The handle of a gripper is carried by a two-part clamp around the mast, a round steel tube 60.3 mm across. This is the front half. The rear half is a block 90 mm wide and 66 mm high, whose face stops 2 mm behind the mast's axis. Four M6 screws come forward from it, 38 mm either side of the axis and 25 mm above and below mid-height; their tips end 16 mm in front of the axis. They pull with 10 kN each. The clamp must resist 150 N·m of twist from the operator without drilling the mast. A swinging beam passes 72 mm in front of the axis. Only 20 are made yearly, for indoor use.

Grip comes from squeezing the tube, so the two halves must not touch. This one begins 2 mm in front of the axis, which leaves a 4 mm gap. Four screws give 40 kN; with a friction coefficient of 0.14 and even pressure all round, that holds about π × 0.14 × 40,000 × 0.030 = 530 N·m, over three times the need.

The bore is the mast's own 60.3 mm, for contact across the whole arc. The cap is 66 mm high, like its partner. At the crown it is 8.85 mm thick. The screws pull with 20 kN on each side, and even pressure on this half, which covers 28.15 of the bore's 30.15 mm radius, stretches the crown with 20,000 × 28.15/30.15 = 18,700 N, or 18,700/(66 × 8.85) = 32 MPa. The screws stand 38 mm from the axis and the middle of that wall 34.6 mm, so they also bend it, with 20,000 × 38 − 18,700 × 34.6 = 113,000 N·mm: 113,000/(66 × 8.85²/6) = 131 MPa. The outer face sees 163 MPa in all, about two thirds of the 240 MPa at which 6061-T6 yields.

The screw holes are threaded M6 and hold 14 mm of screw, more than twice its diameter, which suits aluminium. Sloping shoulders follow the bore and trim weight where no screw needs it. The front ends 39 mm from the axis, 33 mm short of the beam.

It is milled from 6061-T6 block: at 20 a year, no die or casting pays.

The model, in build123d:

```python
"""Stay cap."""

from build123d import *

def grid(xs, ys):
    return [(x, y) for x in xs for y in ys]


def both(v, middle=0):
    return (middle - v, middle + v)


MAST_D = 60.3
MAST_R = MAST_D / 2
SADDLE_H = 66
SADDLE_Y = 39
SPLIT = 2
SADDLE_SCREWS = grid(both(38), both(25))
STAY_CAP = [(45, SPLIT), (45, 16), (33, 28), (14, SADDLE_Y), (-14, SADDLE_Y), (-33, 28), (-45, 16), (-45, SPLIT)]


def outline(corners):
    """A face from corners (x, y) or (x, y, radius)."""
    with BuildSketch() as sketch:
        turn = sum(a[0] * b[1] - a[1] * b[0] for a, b in zip(corners, [*corners[1:], corners[0]]))
        Polygon(*[c[:2] for c in corners][::1 if turn > 0 else -1], align=None)
        for x, y, r in (c for c in corners if len(c) == 3):
            fillet(sketch.vertices().sort_by_distance((x, y, 0))[0], r)
    return sketch.sketch


def through(d, spots, face=Plane.XY):
    with Locations(face), Locations(*spots):
        Hole(d / 2)


with BuildPart() as cap:
    extrude(outline(STAY_CAP), SADDLE_H / 2, both=True)
    Hole(MAST_R)
    through(6, SADDLE_SCREWS, Plane.XZ)

result = cap.part
```
